Two servo discs, 58 mm apart over their outer faces, must be held on a common tilt axis in front of a rolling hub, so that the servo and its camera can swing between them. Taking the hub's front face and the roll axis as datums, the tilt axis lies 27.5 mm ahead and 10 mm up, and each disc has four M2.5 threads on a 14 mm circle at 45° and a central screw that must stay reachable. The hub is 52 mm in diameter, with four M3 bolts at (±9.5, ±16.5), a 10 mm hole for wires, and M3 threads at (±6.5, 7.5) and (±14.5, 7) for cable parts that clamp on top of this piece; an overturned crawler can load the camera with 92 N sideways, sewage splashes everything, and 200 are needed a year.

Three flat faces at right angles suggest a U bent from one sheet. I use 2 mm 5052-H32, which bends without cracking and resists corrosion, painted black.

Sideways load decides the thickness. The servo ties the arms together, so each takes 46 N at 26.5 mm, or 1.2 N m. An arm 20 mm wide and 2 mm thick has 13.3 mm³, which gives 91 MPa, about half of yield.

The arms are centred on the tilt axis, 10 mm above the roll axis, and end in a 10 mm radius round it. Each has a 6 mm hole for the central screw and four of 2.9 mm for the disc.

That strip alone would miss the lower hub bolts. The base therefore continues downward as part of a disc of 31 mm radius. Where it meets the arms it is 4 mm narrower on each side, so the bends end in free edges and do not tear. The wires pass a 10.5 mm hole.

The model, in CadQuery:

```python
"""Fork."""

import cadquery as cq

CLEAR = {2: 2.4, 2.5: 2.9, 3: 3.4, 4: 4.5, 5: 5.5}
SHEET = 2  # thickness
HUB_WAY = 10
FORK_BOLTS = [(x, y) for x in (-9.5, 9.5) for y in (-16.5, 16.5)]
FORK_W, FORK_ARM, FORK_LOBE, FORK_REACH, TILT_RISE = 62, 20, 31, 27.5, 10
HORN_PCD = 14
HORN_HOLE = 6
GLAND_SCREWS = [(x, 7.5) for x in (-6.5, 6.5)]
P_CLIP_X = 14.5
P_CLIP_REACH = 7
P_CLIP_SCREWS = [(s * P_CLIP_X, P_CLIP_REACH) for s in (-1, 1)]

# The bent strip with its round-ended arms; the inside radius is one thickness.
inside = (
    cq.Workplane("XY", origin=(0, TILT_RISE, SHEET))
    .box(FORK_W - 2 * SHEET, 2 * FORK_ARM, FORK_REACH + FORK_ARM, centered=(True, True, False))
    .edges("|Y and <Z")
    .fillet(SHEET)
)
strip = (
    cq.Workplane("YZ")
    .moveTo(TILT_RISE - FORK_ARM / 2, 0)
    .lineTo(TILT_RISE - FORK_ARM / 2, FORK_REACH)
    .threePointArc((TILT_RISE, FORK_REACH + FORK_ARM / 2), (TILT_RISE + FORK_ARM / 2, FORK_REACH))
    .lineTo(TILT_RISE + FORK_ARM / 2, 0)
    .close()
    .extrude(FORK_W / 2, both=True)
    .edges("|Y and <Z")
    .fillet(2 * SHEET)
    .cut(inside)
)

lobe = (
    cq.Workplane("XY")
    .circle(FORK_LOBE)
    .extrude(SHEET)
    .cut(cq.Workplane("XY").center(0, FORK_W / 2 - SHEET).rect(FORK_W, FORK_W).extrude(SHEET))
)
# narrower here, as relief for the bends
neck = cq.Workplane("XY").rect(FORK_W - 4 * SHEET, 2 * SHEET).extrude(SHEET)

horn_holes = (
    cq.Workplane("YZ", origin=(0, TILT_RISE, FORK_REACH))
    .circle(HORN_HOLE / 2)
    .polarArray(HORN_PCD / 2, 45, 360, 4)
    .circle(CLEAR[2.5] / 2)
    .extrude(FORK_W, both=True)
)
base_holes = (
    cq.Workplane("XY")
    .circle((HUB_WAY + 0.5) / 2)
    .pushPoints(FORK_BOLTS + GLAND_SCREWS + P_CLIP_SCREWS)
    .circle(CLEAR[3] / 2)
    .extrude(SHEET)
)

result = strip.union(lobe.union(neck)).cut(horn_holes).cut(base_holes)
```
